- Holds a downward-looking camera on a moving tool plate and lets it be focused by sliding it.
- Datum: optical axis, the plate's face, and the camera's underside at its highest setting.
- Camera: a 29 mm cube whose back is 20.5 in front of the plate. M3 threads, 4.5 deep, 9 each side of the axis, 15 up.
- Plate: one M4 thread 22 right of the axis, 7 up. A key 5 wide and 32 long stands 2 out of the face, upright on the axis, from 0 to 32 up.
- Focusing moves the camera down by at least 15 mm. It must not turn or shift sideways.
- Below: the lens reaches 51 under the camera. A light, whose opening is too narrow for the lens, has its top 69 below the datum.
- Load: about 0.15 kg of camera, lens and plugs, with quick starts and stops.
- One per machine, 300 a year.

One screw can clamp the bracket because the key stops it from turning. A keyway 5.02 wide and 2.3 deep runs the full 37 mm height. Even with the bracket lowered by 18 mm, where the lens meets the light, 19 mm of it is still on the key.

The clamp slot allows 23 mm of movement, but the light leaves only 69 - 51 = 18 mm. That covers the 15 mm needed. The camera must be held while the screw is loose, or the lens drops onto the light. The slot lies in a flange 6 thick, sunk 2.5 for the M4 head, with 3.5 left under it.

A block 28 wide fills the 20.5 between plate and camera. The M3 screws enter from the plate side, and their heads sink 3.5, clear of the sliding face. A 20 mm screw then reaches 3 into the camera's 4.5 deep thread. The camera therefore goes on before the bracket is mounted.

It is milled from a 6061-T6 block in two set-ups and tumbled.

The model, in build123d:

```python
"""Camera bracket."""

from build123d import *

RIGHT = (1, 0, 0)
BACK = (0, 1, 0)
FRONT = (0, -1, 0)
CUT = Mode.SUBTRACT
STANDING = (Align.CENTER, Align.CENTER, Align.MIN)


def pm(half, middle=0):
    return (middle - half, middle + half)


def grid(firsts, seconds):
    return [(a, b) for a in firsts for b in seconds]


CLEAR = {2.5: 2.9, 3: 3.4, 4: 4.5, 5: 5.5, 6: 6.6}
COUNTERBORE = {2.5: 5.1, 3: 6.1, 4: 7.8, 5: 9.5, 6: 10.5}
PIN_PRESS = 0.02
MOUNT_GRIP = 3.5  # metal under the heads of the screws that hold the tools
OPTIC_Y = -35
CAMERA_W = 29
CAMERA_SCREWS, CAMERA_CLAMP_AT, CAMERA_BRACKET_T = grid(pm(9), [15]), (22, 7), 6
KEY_W = 5
KEYWAY_DEEP = 2.3


def on_y(y, points):
    return [(x, y, z) for x, z in points]


def facing(point, way):
    return Plane(point, x_dir=BACK if way[0] else RIGHT, z_dir=way)


def block(xs, ys, zs, mode=Mode.ADD):
    with Locations((sum(xs) / 2, sum(ys) / 2, sum(zs) / 2)):
        Box(*(abs(b - a) for a, b in (xs, ys, zs)), mode=mode)


def rods(d, points, way, length, mode=Mode.ADD):
    with Locations(*[facing(p, way) for p in points]):
        Cylinder(d / 2, length, align=STANDING, mode=mode)


def pads(size, radius, points, way, length, mode=Mode.ADD):
    """Rounded rectangles or slots, raised or sunk from the points."""
    with BuildSketch(*[facing(p, way) for p in points]) as shape:
        if 2 * radius < min(size):
            RectangleRounded(*size, radius)
        else:
            SlotOverall(max(size), min(size), rotation=0 if size[0] > size[1] else 90)
    extrude(shape.sketch, length, mode=mode)


def holes(d, points, way, depth):
    rods(d, points, way, depth, CUT)


def screw_holes(size, points, way, depth, sink=0):
    holes(CLEAR[size], points, way, depth)
    if sink:
        holes(COUNTERBORE[size], points, way, sink)


reach, (x, z) = -OPTIC_Y - CAMERA_W / 2, CAMERA_CLAMP_AT
with BuildPart() as bracket:
    block((-14, 35), (-CAMERA_BRACKET_T, 0), (0, 37))
    block(pm(14), (-reach, 0), (0, 37))
    block(pm((KEY_W + PIN_PRESS) / 2), (-KEYWAY_DEEP, 0), (0, 37), CUT)  # keyway
    for width, depth in ((CLEAR[4], CAMERA_BRACKET_T), (COUNTERBORE[4], CAMERA_BRACKET_T - MOUNT_GRIP)):  # slot that sets the focus
        pads((width, 23 + width), width / 2, [(x, -CAMERA_BRACKET_T, z + 11.5)], BACK, depth, CUT)
    screw_holes(3, on_y(0, CAMERA_SCREWS), FRONT, reach, sink=3.5)

result = bracket.part
```
